- One end of the axle inside a soft wheel roller; it turns in a plain socket and completes the axle.
- Datum: centre of the socket, z toward the roller.
- Socket: PA6, 6.7 mm round, open toward the roller, where the axle passes at a slant.
- Other axle piece: acetal tube, 6 mm outside, 4 mm bore, its mouth at z = 9.13. The two must become one rigid axle.
- Roller: rubbery barrel from z = 4.2, with a 7 mm bore at its end and a groove, 8.4 mm across, at z = 7.9 to 9.1. It must turn with the axle.
- Load: 7 N across the socket; dry, dusty floors.
- 160,000 a year.

A ball lets the axle sit at its slant in a simple socket, and acetal runs dry in PA6. The ball is 6.5 mm, 0.2 mm under its seat. A 3.3 mm neck passes the opening: 7 N x 5 mm bends it to about 10 MPa.

Behind the neck, four ribs fill the barrel's end. They are 7.3 mm across, so they stretch the 7 mm bore and hold it centred. A disc, 1.2 mm thick, ends the ribs and butts on the tube's mouth, which sets the axle's length. From there a stub 4.06 mm across is pressed 6 mm into the tube, enough to make the joint stiff.

The mould splits along the axis, with the gate on the disc's rim, where the barrel's groove leaves room for its stub. A 1.5 mm core runs up through the stub and past the ball's middle, so that the ball doesn't sink out of round.

The model, in build123d:

```python
"""Roller pin. A ball end with the stub that is pressed into the spindle."""

from math import hypot, radians, sin, tan
from build123d import *

UP = (Align.CENTER, Align.CENTER, Align.MIN)
DRAFT = 0.6
LEAD_IN = 0.4
PRESS = 0.06
ROLLERS = 8
BALL_D, BALL_AT, BALL_Z = 6.5, 25.3, 12.9
ROLLER_L = 23.8
ROLLER_BORE = 7
NECK_D = 3.3
PIN_CORE_D, PIN_CORE_PAST = 1.5, 1.4  # hollows the ball
PLUG_RIB, PLUG_FROM, PLUG_DISC = 1, 5, 1.2  # from the ball's middle
PLUG_TIGHT = 0.3  # stretches the soft barrel
TUBE_L = 14
TUBE_BORE = 4
STUB_L = 6  # the pin's stub is pressed into the spindle until its disc butts, which makes one rigid axle from ball to ball
PITCH = 360 / ROLLERS
BALL_SIDE = BALL_AT * sin(radians(PITCH / 2))
BALL_REACH = hypot(BALL_SIDE, BALL_Z)
PLUG_TO = BALL_REACH - TUBE_L / 2


def lean(height, angle=DRAFT):
    """What a drafted wall moves sideways over that height."""
    return height * tan(radians(angle))


def turned(*points):
    """Half section in the XZ plane, from (radius, height) points."""
    with BuildSketch(Plane.XZ) as section:
        Polygon(*points, align=None)
    return section.sketch


def make_ball_end():
    """Ball at the origin; on +z a neck, four ribs that stand in the barrel's end, and a disc."""
    def plug(z):
        return (ROLLER_BORE + PLUG_TIGHT) / 2 - lean(z - BALL_REACH + ROLLER_L / 2)

    with BuildPart() as end:
        revolve(turned((0, PLUG_FROM), (plug(PLUG_FROM), PLUG_FROM), (plug(PLUG_TO), PLUG_TO - 0.3), (plug(PLUG_TO) - 0.3, PLUG_TO), (0, PLUG_TO)), Axis.Z)
        with BuildSketch(Plane.XY.offset(PLUG_FROM)):
            with GridLocations(ROLLER_BORE + PLUG_RIB, ROLLER_BORE + PLUG_RIB, 2, 2):
                Rectangle(ROLLER_BORE, ROLLER_BORE)
        extrude(amount=PLUG_TO - PLUG_FROM - PLUG_DISC, mode=Mode.SUBTRACT)
        Cone(NECK_D / 2, NECK_D / 2 + lean(PLUG_TO), PLUG_TO, align=UP)
        Sphere(BALL_D / 2)
    return end.part


tip, stub = PLUG_TO + STUB_L, (TUBE_BORE + PRESS) / 2
with BuildPart() as pin:
    add(make_ball_end())
    revolve(turned((0, PLUG_TO), (stub, PLUG_TO), (stub, tip - LEAD_IN), (stub - 0.3, tip), (0, tip)), Axis.Z)
    with Locations((0, 0, -PIN_CORE_PAST)):
        Cone(PIN_CORE_D / 2, PIN_CORE_D / 2 + lean(tip + PIN_CORE_PAST), tip + PIN_CORE_PAST, align=UP, mode=Mode.SUBTRACT)

result = pin.part
```
